A toy launcher holds three darts with three sliding latches, spaced 120 degrees round a shaft. As the shaft turns, this cam fires them one by one. Datum: shaft axis and front face of the breech plate.

- Latches: nylon, 3 mm thick, with noses of 2.5 mm radius resting 3.1 mm from the axis. Each must be pushed 1.5 mm outward against about 6 N and then return.
- Between shots all three must be home for at least 30 degrees, as the motor needs about 20 to stop.
- Space in front of the plate: 3.2 mm. The plate is 2 mm thick with a 4.75 mm hole, which is also the shaft's front bearing.
- Shaft: 2 mm steel with a flat 0.6 mm from its axis. Seen from the front, the lift comes 90 degrees anticlockwise of the flat.
- 60,000 a year; pressed on by hand.

One lobe is enough, because the three latches share it in turn. The base circle has a radius of 2.9 mm and clears the resting noses by 0.2 mm. The lobe's tip reaches 4.6 mm, which gives the 1.5 mm lift. Straight flanks join the two, and the tip is rounded to 0.8 mm.

With this shape the lobe touches a latch only within 41 degrees of its line. Of the 120 degrees between latches, 120 − 2 × 41 = 38 remain with all of them home.

The cam is 2.8 mm thick to run free in its 3.2 mm space. A hub behind it, 4.6 mm across and 3 mm long, turns in the plate's hole and lengthens the grip on the shaft. The bore is 1.96 mm with a flat, so the cam is pressed on at the right angle. Acetal slides well on nylon latches, and injection moulding gives the whole form in one shot.

The model, in FreeCAD:

```python
"""Release cam. It touches a latch within 41 degrees of that latch's line, so that all three are home for 38 degrees between two shots.
The lobe points along +x. z runs forward along the shaft's axis from the lobe's rear face, which lies 0.15 mm in front of the breech plate."""

import math
import FreeCAD as App
import Part
from FreeCAD import Vector

Z = Vector(0, 0, 1)
TIGHT = 0.04
SHAFT = 2
HUB = 4.6
LATCH_THICK = 3
LATCH_LIFT = 1.5
CAM_R = 2.9
CAM_PLAY = 0.2
CAM_NOSE = 0.8
CAM_THICK = LATCH_THICK - 0.2
CAM_HUB = 3
CAM_PARKED = 270
SHAFT_FLAT = 0.6


def shaft_hole(d, start, end, lead=0.3):
    mouth = Part.makeCone(d / 2 + lead, d / 2, lead, Vector(0, 0, start))
    return mouth.fuse(Part.makeCylinder(d / 2, end - start - lead, Vector(0, 0, start + lead)))


def cam_bore(start, end, flat):
    """A press fit on the cam shaft, whose flat looks toward this angle."""
    beyond_flat = Part.makeBox(SHAFT - SHAFT_FLAT, 2 * SHAFT, end - start + 2, Vector(SHAFT_FLAT, -SHAFT, start - 1))
    return shaft_hole(SHAFT - TIGHT, start, end).cut(beyond_flat).rotated(Vector(0, 0, 0), Z, flat)


throw = CAM_R + CAM_PLAY + LATCH_LIFT - CAM_NOSE
flank = math.acos((CAM_R - CAM_NOSE) / throw)
c, s = math.cos(flank), math.sin(flank)

heel_top = Vector(CAM_R * c, CAM_R * s, 0)
heel_bottom = Vector(CAM_R * c, -CAM_R * s, 0)
nose_top = Vector(throw + CAM_NOSE * c, CAM_NOSE * s, 0)
nose_bottom = Vector(throw + CAM_NOSE * c, -CAM_NOSE * s, 0)

heel = Part.Arc(heel_top, Vector(-CAM_R, 0, 0), heel_bottom)
nose = Part.Arc(nose_bottom, Vector(throw + CAM_NOSE, 0, 0), nose_top)
outline = Part.Wire([
    heel.toShape(),
    Part.LineSegment(heel_bottom, nose_bottom).toShape(),
    nose.toShape(),
    Part.LineSegment(nose_top, heel_top).toShape(),
])

cam = Part.Face(outline).extrude(Vector(0, 0, CAM_THICK))
cam = cam.fuse(Part.makeCylinder(HUB / 2, CAM_HUB, Vector(0, 0, -CAM_HUB))).removeSplitter()
cam = cam.cut(cam_bore(-CAM_HUB, LATCH_THICK, 180 - CAM_PARKED)).removeSplitter()

result = cam
Part.show(result)
```
